At the top of a lift stand, two fixed uprights guide a 40 mm square post with 4 mm corners that slides up and down between them, and one of these pieces closes the gap in front and another behind. Two horizontal M8 bolts with 16 mm washers hold it, 81.5 mm apart and 19.5 mm below the uprights' top ends, and it should not stand out past their outer faces, which are 121.5 mm apart. The post leans on the front one with up to 1,500 N, spread over its width midway between the bolts, and rubs along it in grease; the yearly need is 4,000.

Between its bolts this is a short beam loaded in the middle. Half the load, 750 N, acts on a lever of 32.75 mm when the post bears over its 32 mm flat, which makes 24.6 N m.

A plate 35 mm high and 5 mm thick has 146 mm³ to resist it: 168 MPa, against 235 for S235. At 4 mm the stress would be 263 MPa and the plate would yield.

The length of 121 mm stays just inside the uprights' outer faces, and the 35 mm height ends 2 mm below their tops. The two holes are 9 mm, an ordinary clearance for M8, since the load presses the plate squarely against its bolts' nuts.

It is flat, so it is laser cut from sheet with 3 mm corners. Tumbling takes the burr off the edges that face the sliding post, and powder coat follows.

The model, in FreeCAD:

```python
"""Tie plate."""

import FreeCAD as App
import Part
from FreeCAD import Vector

TUBE = 40
M8_CLEAR = 9
GUIDE_PLAY = 0.75  # on each of the post's four sides, which run in lithium grease; 1.2 in all after coating
UPRIGHT_Y = TUBE + GUIDE_PLAY
TIE_L = 121
TIE_H = 35
TIE_R = 3
TIE_T = 5


def plate(length, width, thickness, r=2):
    box = Part.makeBox(length, width, thickness, Vector(-length / 2, -width / 2, 0))
    upright = [e for e in box.Edges if abs(e.tangentAt(e.FirstParameter).z) > 0.99]
    return box.makeFillet(r, upright)


holes = [
    Part.makeCylinder(M8_CLEAR / 2, TIE_T + 2, Vector(x, 0, -1))
    for x in (-UPRIGHT_Y, UPRIGHT_Y)
]
tie = plate(TIE_L, TIE_H, TIE_T, TIE_R).cut(holes)

result = tie
Part.show(result)
```
